Between a calcium fluoride window and its thin stainless cup, something must hold the crystal and keep air out of an ultra-high vacuum, leaking less than 2e-10 mbar l/s of helium. Heights are from the cup's ledge. The cup is 38.5 mm inside with a 0.2 mm root radius, and its mouth is at 3.85 mm. The window, 38 mm across with 0.25 mm bevels, rests at 0.15 mm on a raised land 37 mm outside; nothing may pass inside that land. The atmosphere pushes the window toward the ledge with 130 N. The joint is baked at 120 °C and chilled to -20 °C; crystal and cup grow 18.9 and 17.3 millionths a kelvin, and the crystal cleaves easily. Yearly need: 400.

A soft rubber would spare the crystal but let gas through, so the joint is a rigid, silica-filled vacuum epoxy. Its filler brings it to 19 millionths a kelvin, matching the crystal, and it stays glassy to 140 °C, above the bake.

It is poured with the window already on its land, warm, degassed and under vacuum, so no air is shut in. The neighbours set the thickness: 0.15 mm under the crystal and 0.25 mm round it. The land stops the flow at 37 mm.

The fill height is my choice. At 3.5 mm it ends 0.35 mm below the cup's mouth, so a slightly large dose doesn't spill. Above the bevel it grips 3.1 mm of edge, and 130 N over π × 38 × 3.1 = 370 mm² is 0.35 MPa of shear even if the land carries nothing. Along the crystal the sealing path is 3.7 mm. The leak rate must be proved by helium tests after temperature cycles.

The part in CadQuery (millimetres):

```python
"""Bond."""

import cadquery as cq

BORE_D = 38.5
CORNER_R = 0.2  # the cup's root radius, which the epoxy fills
WINDOW_D = 38
WINDOW_T = 6
WINDOW_BEVEL = 0.25
LAND_D = 37  # a raised land on the ledge seats the crystal and dams the epoxy off the view
LAND_H = 0.15  # sets the bond's thickness under the crystal
BOND_H = 3.5  # ends below the cup's mouth


def make_window():
    return (
        cq.Workplane("XY")
        .circle(WINDOW_D / 2)
        .extrude(WINDOW_T)
        .edges("%CIRCLE")
        .chamfer(WINDOW_BEVEL)
    )


window = make_window()
bond = (
    cq.Workplane("XY")
    .circle(BORE_D / 2)
    .circle(LAND_D / 2)
    .extrude(BOND_H)
    .faces("<Z")
    .edges(cq.selectors.RadiusNthSelector(-1))
    .fillet(CORNER_R)
    .cut(window.translate((0, 0, LAND_H)))
)

result = bond
```
